A driven toy-car wheel has to be joined to the end of a 3 mm steel shaft, which is knurled over its last 9 mm and stops 48 mm from the car's centre line; all distances here run from that line. The axle housing's bearing ends at 37.5 mm, and a further housing wall at 42.9 to 44.4 mm has a 7.45 mm bore, which should catch the joining piece when a landing pushes the wheel up with 46 N at 58 mm. The wheel's hub tube starts at 45 mm with a 6.2 mm bore, followed by a hexagonal socket, 5.3 mm across flats and 6 mm deep, whose floor lies at 56.5 mm. A 2.3 x 8 mm tapping screw comes through that floor. The stalled motor gives 88 mN m, all of it on one wheel if the other hangs free. Two a car make 400,000 a year.

Torque enters by the knurl and leaves by the hexagon, so the piece is a sleeve with a hexagonal end. The bore is 2.95 mm, 0.05 mm under the shaft, and 10.25 mm deep, so it covers the whole knurl. Acetal is springy enough to stay tight on it. The 5.1 mm hexagon passes 88 mN m over 6 mm of length, and the screw only keeps the wheel on.

The inner part is thick for a reason: it is 7.4 mm across, tapering to 7.2 mm, and so runs with about 0.1 mm of clearance a side in the housing's outer wall. In a landing it touches there and takes load off the shaft. It begins 0.25 mm outside the bearing and steps down at 44.7 mm, just before the wheel's tube.

The mould parts at the inner end, where the body is widest, and the outside tapers outward from it. The bore is straight, to grip the knurl evenly, so an ejector sleeve pushes the piece off its core pin. The screw's hole is cored from the outer end and narrows inward.

CAD program (CadQuery, mm):

```python
"""Rear hub."""

from math import radians, sqrt, tan
import cadquery as cq

UP = (0, 0, 1)
DOWN = (0, 0, -1)
TRACK = 116
LEAST_DRAFT = 0.7
PILOT = 1.8

HUB_D, HUB_HEX, HUB_HEX_L, HUB_FLOOR, HUB_TUBE = 6, 5.1, 6, 1.5, 13
SHAFT_D = 3
SHAFT_HALF = 48
HUB_END = TRACK / 2 - HUB_FLOOR
REAR_BEARING_Y = 37.5


def pilot(top, depth, lead=0.2):
    """A cored hole with a lead-in, downwards from top; PILOT is its size half way down."""
    slope = tan(radians(LEAST_DRAFT))
    mouth_r = (PILOT + depth * slope) / 2
    core = cq.Solid.makeCone(mouth_r, mouth_r - depth * slope, depth, cq.Vector(0, 0, top), cq.Vector(*DOWN))
    mouth = cq.Solid.makeCone(mouth_r + lead, mouth_r, lead, cq.Vector(0, 0, top), cq.Vector(*DOWN))
    return cq.Workplane(obj=core).union(cq.Workplane(obj=mouth))


start, step, r = REAR_BEARING_Y + 0.25, TRACK / 2 - HUB_TUBE - 0.3, HUB_D / 2
hex_start = HUB_END - HUB_HEX_L - 0.3
bore_r, lead = (SHAFT_D - 0.05) / 2, 0.3

# The round body with the shaft's bore and its lead-in
hub = (
    cq.Workplane("XZ")
    .polyline([
        (bore_r + lead, start),
        (3.7, start),
        (3.6, step),
        (r + 0.03, step),
        (r - 0.03, hex_start),
        (0, hex_start),
        (0, SHAFT_HALF),
        (bore_r, SHAFT_HALF),
        (bore_r, start + lead),
    ])
    .close()
    .revolve(360, (0, 0, 0), (0, 1, 0))
)

# The hexagon at the hub's end, and the pilot hole in it
hexagon = (
    cq.Workplane("XY", origin=(0, 0, hex_start))
    .polygon(6, 2 * HUB_HEX / sqrt(3))
    .extrude(HUB_END - hex_start, taper=LEAST_DRAFT)
)
hub = hub.union(hexagon).cut(pilot(HUB_END, 7.2))

result = hub
```
